This is the barrel on which a washing machine's 40 mm PE hose is wound, in up to four layers.

Datum is the drum's axis and the middle of its length. Two flat steel discs close the ends, with their inner faces 305 mm to each side of the middle. The hose may not be bent to a centreline radius below 360 mm. Its inner end is coupled inside the barrel and must come out at a shallow slant, centred 276 mm from the middle, to start the first layer against one disc.

Hose pull is usually 900 N and at most 1.75 kN. The drum turns at about 1 rpm, is always wet, and is galvanised as one assembly. Forty a year.

An outside diameter of 760 mm puts the first layer's centreline at 400 mm radius, above the 360 allowed. The length is 610 mm, to fit between the discs.

I roll it from laser-cut 4.76 mm S235 and weld the seam. At 1.75 kN, each layer presses with 1,750 / (400 × 40) = 0.11 MPa. Four layers give 0.44 MPa, which is about 35 MPa of hoop stress in the wall.

The hose comes out through a window cut in the flat blank, opposite the seam. It is 46 mm wide, 3 mm more than the hose on each side, and 400 mm along the arc, so that the hose can pass on a slant. Only 6 mm of wall remains between the window and the disc, which is welded along that edge. The window's cut edges want breaking so they don't chafe the hose.

CAD program (CadQuery, mm):

```python
"""Drum core. Rolled about z, with its seam at +x and the hose's window opposite."""

import math
import cadquery as cq

PLATE = 4.76
DRUM_WIDE = 610
CORE_D = 760
CORE_WINDOW = (400, 46)
WINDOW_Z = 276


def sin(degrees):
    return math.sin(math.radians(degrees))


def cos(degrees):
    return math.cos(math.radians(degrees))


def polar(radius, angle):
    return radius * cos(angle), radius * sin(angle)


core = (
    cq.Workplane("XY")
    .workplane(offset=-DRUM_WIDE / 2)
    .circle(CORE_D / 2)
    .circle(CORE_D / 2 - PLATE)
    .extrude(DRUM_WIDE)
)

half = math.degrees(CORE_WINDOW[0] / (CORE_D - PLATE))
window = (
    cq.Workplane("XY")
    .workplane(offset=WINDOW_Z - CORE_WINDOW[1] / 2)
    .polyline([(0, 0), polar(CORE_D, 180 - half), polar(CORE_D, 180 + half)])
    .close()
    .extrude(CORE_WINDOW[1])
)

result = core.cut(window)
```
